Inside a toy's gear case one double gear takes the motor's drive to the next stage and also lets a sensor count its turns. Millimetres along its axis from the bearing plate:
- It spins freely on a 2 mm steel journal, between the plate at 0 and a shoulder at 5.5, a cone that widens from 2 mm at 5.3 to 3 mm at 5.9.
- Driven by an acetal pinion: 9 teeth, module 0.5, 20°, shift +0.35, from 0.2 to 4.2, at 11.25 centres. Ratio 4:1.
- Drives an acetal wheel: 36 teeth, shift −0.35, from 3.0 to 5.0, at 11.25 centres on the other side. Ratio 4:1.
- An optical fork spans 0 to 3.0, with its tips 5.9 from the axis and its beam at 6.5.
- It turns 16 times per road-wheel turn; at least 150 pulses per road-wheel turn are wanted.
- Up to 1,500 rpm; 7.5 mN m at overload; greased.
- Yearly need: 200,000.

150 pulses over 16 turns means at least ten openings. I take twelve, which gives 192. At a radius of 6.5 mm their pitch is 3.4 mm, so slots 1.7 mm wide leave bars equally wide and the signal is even. They end 0.8 mm inside the tooth roots, so the rim stays whole.

The wheel is 2 mm thick and runs from 0.4 to 2.4, inside the fork with room on both sides. Its nine-tooth pinion continues to 5.2 and covers the next wheel. The bore's edge meets the shoulder's cone at 5.39, which leaves 0.19 mm end play there. A collar 4.8 mm across keeps the wheel's face off the plate.

At 7.5 mN m the pinion's teeth carry 3.3 N, about 11 MPa over 2 mm of face.

Black PA6 stops the light and runs well against both acetal gears. The bore is 2.15 mm, free on the journal. The gate is sunk in a 0.5 mm pocket, so its stub rubs on nothing.

CAD program (CadQuery, mm):

```python
"""Encoder gear. The wheel's face toward the bearing plate lies on z = 0, 0.4 from the plate; z points away from the plate."""

from math import acos, cos, pi, radians, sin, tan
import cadquery as cq

MODULE, PINION_TEETH, WHEEL_TEETH, SHIFT, BACKLASH = 0.5, 9, 36, 0.35, 0.1
FACE = 2
END_PLAY = 0.3  # to the shoulder's nominal place, 5.5 from the plate; its cone leaves 0.19
ENCODER_Y = 15.9
JOURNAL_D = 2
AXLE_STEP = 21
GATE_AT, GATE_POCKET, VESTIGE = (3.9, 0.7), 1.6, 0.5  # the pin gate is sunk in a pocket, so that its vestige touches nothing
RUN = 0.15
SENSOR_Z = 5.9
ENCODER_SLOTS = 12


def gear_outline(teeth):
    """Involute teeth of 20 degrees, one of them on +x."""
    pinion = teeth == PINION_TEETH
    shift, pitch, angle = SHIFT if pinion else -SHIFT, MODULE * teeth / 2, radians(20)
    base, root, tip = pitch * cos(angle), pitch + MODULE * (shift - 1.25), pitch + MODULE * (shift + (0.9 if pinion else 1))
    thick = MODULE * (pi / 2 + 2 * shift * tan(angle)) - BACKLASH * (0.3 if pinion else 0.7)

    def spot(r, middle, way):
        pressure = acos(min(base / r, 1))
        turn = middle + way * (thick / (2 * pitch) + tan(angle) - angle - tan(pressure) + pressure)
        return r * cos(turn), r * sin(turn)

    flank = base + 0.45 * (tip - base)
    outline = cq.Workplane("XY").moveTo(*spot(base, 0, -1))
    for k in range(teeth):
        here, ahead = 2 * pi * k / teeth, 2 * pi * (k + 1) / teeth
        outline = (
            outline.threePointArc(spot(flank, here, -1), spot(tip, here, -1))
            .lineTo(*spot(tip, here, 1))
            .threePointArc(spot(flank, here, 1), spot(base, here, 1))
            .lineTo(*spot(root, here, 1))
            .lineTo(*spot(root, ahead, -1))
            .lineTo(*spot(base, ahead, -1))
        )
    return outline.close()


length = AXLE_STEP - END_PLAY - ENCODER_Y

gate_pocket = cq.Solid.makeCone(
    GATE_POCKET / 2 + VESTIGE * tan(radians(20)), GATE_POCKET / 2, VESTIGE, cq.Vector(*GATE_AT, 0)
)
pinion = gear_outline(PINION_TEETH).extrude(length).rotate((0, 0, 0), (0, 0, 1), 180)
collar = cq.Workplane("XY").circle(2.4).extrude(-0.3)
bore = cq.Workplane("XY").circle((JOURNAL_D + RUN) / 2).extrude(10, both=True)
slots = (
    cq.Workplane("XY")
    .polarArray(SENSOR_Z + 0.6, 0, 360, ENCODER_SLOTS)
    .rect(1.8, 1.7)
    .extrude(5, both=True)
)

result = (
    gear_outline(WHEEL_TEETH)
    .extrude(FACE)
    .cut(cq.Workplane(obj=gate_pocket))
    .union(pinion)
    .union(collar)
    .cut(bore)
    .cut(slots)
)
```
